- Closes one end of an extruded aluminium trough so that liquid epoxy can be poured in, and shows by its colour which end is plus.
- Datum: trough floor, centre line, sawn end.
- Trough: 29 mm between 1.5 mm walls that rise 7.8 mm. Floor 23 mm wide, with a gutter 0.9 mm deep on each side. Lips 0.7 mm wide, undersides at 6.8 mm. Ribs of 1 mm radius stand 0.7 mm out of the walls at 3.5 mm. The section scatters by more than 0.1 mm.
- Resin level: 7.3 mm.
- A ceramic plate, 50 x 25 x 0.6 mm with 7 mm corner radii, lies on the floor with its end 3.5 mm from the datum end. Locate it within 0.5 mm.
- A live strap comes within 4 mm of the sawn end, 3.3 mm above the floor.
- Pushed in along the trough; must stay put until the resin sets.
- Room: 13 mm above the floor, 3 mm beyond the end.
- Insulating, flame-retardant, beside parts at up to 145 °C.
- 200,000 a year, half red, half black.

One moulded shape in PBT-GF30 V0, shot in two colours, does the damming, locating and marking.

The plug follows the trough's section with 0.15 mm of play at the walls, because the extrusion scatters; a bead of epoxy seals that play. Grip comes from height instead. Shoulders stand 0.08 mm tight under the lips and press the sole onto floor and gutters. The mould's 0.75° draft makes the far end slack, which serves as the lead-in.

That grip alone is not sure: 0.08 mm is less than the section's scatter, and a trough 0.1 mm too high leaves the cap 0.02 mm loose, free to shift and leak. So the potting fixture has a stop at each sawn end, which bears on the corner blocks from the time the caps are pressed in until the resin has set. The stop is relieved in the middle, where the cap's wall stands proud. The bead runs along the sole's inner edge as well as the walls, and is gelled before the trough is filled.

The sole is 1.3 mm high over the floor and runs 8 mm in. It is cut out round the plate's end and corners with 0.4 mm of play, so it locates the plate without pinching it.

The wall is 2.2 mm thick and bows outward, 0.3 mm past the sawn end at its middle. That leaves about 1.5 mm or more for resin between it and the strap. Corner blocks step over the trough walls, up to 11 mm above the floor. A pocket outside the bow keeps wall, cheeks and foot near 2 mm; the corner blocks stay about 3 mm thick.

The part in build123d (millimetres):

```python
"""Red end cap. A bowed dam between two corner blocks, pressed into the end of the trough.

x = 0 is the sawn end, and the cap reaches into the trough towards -X; y = 0 is the centre line.
z = 0 is the heat sink's mounting face, 16.2 mm below the trough floor.
"""

from build123d import *

LENGTH, WIDTH, HEIGHT = 57, 32, 24
GUTTER_Z = 15.3
FLOOR_Z = 16.2
FLOOR_W, FLOOR_SLOPE, WALL_T = 23, 0.5, 1.5
LIP_W, LIP_T, LIP_R = 0.7, 1, 0.5
RIB_Z, RIB_R, RIB_H = 19.7, 1, 0.7
TROUGH_W = WIDTH - 2 * WALL_T
CAP_L, CAP_TOP = 4.6, 27.2
CAP_PLAY, CAP_DRAFT = 0.15, 0.75  # the play at each wall takes up the extrusion's scatter
CAP_GRIP = 0.08  # press fit between the floor and the underside of the lips; the section scatters by more, so the potting fixture's stops hold the cap too
SOLE_L, SOLE_TOP, SEAT_PLAY = 8, 17.5, 0.4
PLUG_W = TROUGH_W - 2 * CAP_PLAY
BOW_R, BOW_T, BOW_PROUD = 26, 2.2, 0.3
BOW_X = BOW_PROUD - BOW_T - BOW_R
POCKET_W, POCKET_Z, POCKET_DRAFT = 24.6, 18.3, 3
INSULATOR_L = 50
INSULATOR_W = 25
INSULATOR_R = 7


def trough_section():
    """The room in and over the trough: a raised floor between two gutters, and a rib and a lip on each wall that key caps and resin."""
    with BuildSketch() as section:
        with Locations((0, GUTTER_Z)):
            Rectangle(TROUGH_W / 2, HEIGHT - GUTTER_Z, align=Align.MIN)
        Polygon((0, GUTTER_Z), (FLOOR_W / 2 + FLOOR_SLOPE, GUTTER_Z), (FLOOR_W / 2, FLOOR_Z), (0, FLOOR_Z), align=None, mode=Mode.SUBTRACT)
        with Locations((TROUGH_W / 2, HEIGHT)):
            Rectangle(LIP_W, LIP_T, align=Align.MAX, mode=Mode.SUBTRACT)
        with Locations((TROUGH_W / 2 + RIB_R - RIB_H, RIB_Z)):
            Circle(RIB_R, mode=Mode.SUBTRACT)
        with Locations((0, HEIGHT)):
            Rectangle(WIDTH / 2, CAP_TOP + CAP_PLAY - HEIGHT, align=Align.MIN)
        fillet(section.vertices().sort_by_distance((TROUGH_W / 2 - LIP_W, HEIGHT, 0))[0], LIP_R)
        mirror(about=Plane.YZ)
    return section.sketch


def insulator_outline(play=0):
    """The insulator seen from above; with play, its seat between the caps."""
    with BuildSketch() as outline:
        RectangleRounded(INSULATOR_L + 2 * play, INSULATOR_W + 2 * play, INSULATOR_R + play)
    return outline.sketch


def cap_pocket():
    """The hollow outside a cap's bowed wall, between its cheeks and above its foot."""
    with BuildPart() as pocket:
        with BuildSketch(Plane.YZ):
            with Locations((0, CAP_TOP)):
                Rectangle(POCKET_W, 2 * (CAP_TOP - POCKET_Z))
        extrude(amount=-CAP_L, taper=POCKET_DRAFT)
        with Locations((BOW_X, 0, CAP_TOP)):
            Cylinder(BOW_R + BOW_T, HEIGHT, rotation=(0, 0, 180), mode=Mode.SUBTRACT)
    return pocket.part


with BuildPart() as cap:
    with BuildSketch(Plane.YZ):
        offset(trough_section(), -CAP_PLAY, kind=Kind.INTERSECTION, mode=Mode.ADD)
        # Shoulders wedge under the lips and press the sole onto the floor; their draft is the lead-in
        with Locations((0, HEIGHT - LIP_T + CAP_GRIP)):
            Rectangle(PLUG_W, LIP_T, align=(Align.CENTER, Align.MAX))
    extrude(amount=CAP_L, dir=(-1, 0, 0), taper=CAP_DRAFT)
    add(cap_pocket(), mode=Mode.SUBTRACT)
    with BuildSketch(Plane.XY.offset(POCKET_Z)):
        with Locations(Pos(BOW_X, 0) * Rot(Z=180)):
            Circle(BOW_R + BOW_T)
        split(bisect_by=Plane.YZ)
    extrude(amount=CAP_TOP - POCKET_Z)
    with Locations((BOW_X, 0, HEIGHT)):
        Cylinder(BOW_R, HEIGHT, rotation=(0, 0, 180), mode=Mode.SUBTRACT)
    # The sole shuts floor and gutters, and runs on round the insulator's corners
    with BuildSketch(Plane.YZ):
        add(trough_section())
        Rectangle(PLUG_W, 2 * SOLE_TOP, mode=Mode.INTERSECT)
    extrude(amount=SOLE_L, dir=(-1, 0, 0), taper=CAP_DRAFT)
    extrude(Pos(X=-LENGTH / 2) * insulator_outline(SEAT_PLAY), SOLE_TOP, mode=Mode.SUBTRACT)

result = cap.part
```
